Something for the hand to hold on the lever of a bilge pump, please. The lever is a 19 mm polished steel tube with a plain sawn end, which is the datum. A wet, perhaps oily hand pushes and pulls on it sideways, up to 200 N, 65 times a minute. It mustn't slide along the tube or turn on it, and the sawn end mustn't be left bare. The lever is stowed in a locker that leaves 9 mm beyond the tube's end. At the bottom of the stroke the tube's axis is only 55 mm above the floor at mid-hand, and the fingers have to fit beneath. Sun, salt and diesel are normal. Output is 20,000 a year.

A soft sleeve that is smaller than the tube holds itself, so there is no glue or screw. I injection mould it in a PVC-based thermoplastic elastomer with an 18.2 mm bore, stretched by 0.8 mm over the tube.

It is 103 mm long, enough for a palm. The far end is closed and 6 mm thick, which covers the sawn edge and stays within the locker's 9 mm.

The outside is a barrel, about 23.5 mm at the ends and 27.5 in the middle. At that size some 41 mm remains below it for the fingers at the bottom of the stroke. Ten ripples, 0.5 mm deep, help a wet hand. The mould parts along the grip's axis, so the ripples draw freely, and the core slides out of the open end.

The part in CadQuery (millimetres):

```python
"""Grip. A rippled barrel, stretched over the tube; its mouth is at z = 0."""

from math import radians, sin
import cadquery as cq

TUBE_D = 19
GRIP_L, GRIP_END, GRIP_D, GRIP_WAIST, RIPPLES, RIPPLE = 103, 6, 27.5, 23.5, 10, 0.5
GRIP_BORE = TUBE_D - 0.8  # stretched over the tube

first, last, steps = 8, GRIP_L - 8, 2 * RIPPLES - 1
wave = [(GRIP_WAIST / 2 + (GRIP_D - GRIP_WAIST) / 2 * sin(radians(12 + 156 * k / steps)) - RIPPLE * (k % 2 == 0),
         first + (last - first) * k / steps) for k in range(steps + 1)]
lip = (GRIP_WAIST / 2 - 0.5, 0)

outline = (
    cq.Workplane("XZ")
    .moveTo(0, GRIP_L)
    .lineTo(0, GRIP_L - GRIP_END)
    .lineTo(GRIP_BORE / 2, GRIP_L - GRIP_END)
    .lineTo(GRIP_BORE / 2, 0)
    .lineTo(*lip)
    .spline(wave, tangents=[(0, 1), (0, 1)], includeCurrent=True)
    .bezier([(wave[-1][0], GRIP_L), (0, GRIP_L)], includeCurrent=True)
    .close()
)
# clean() joins the rippled side and the domed end into one smooth curve
profile = cq.Face.makeFromWires(outline.val()).clean()

grip = cq.Workplane("XZ").newObject([profile]).revolve(360, (0, 0, 0), (0, 1, 0))

result = grip
```
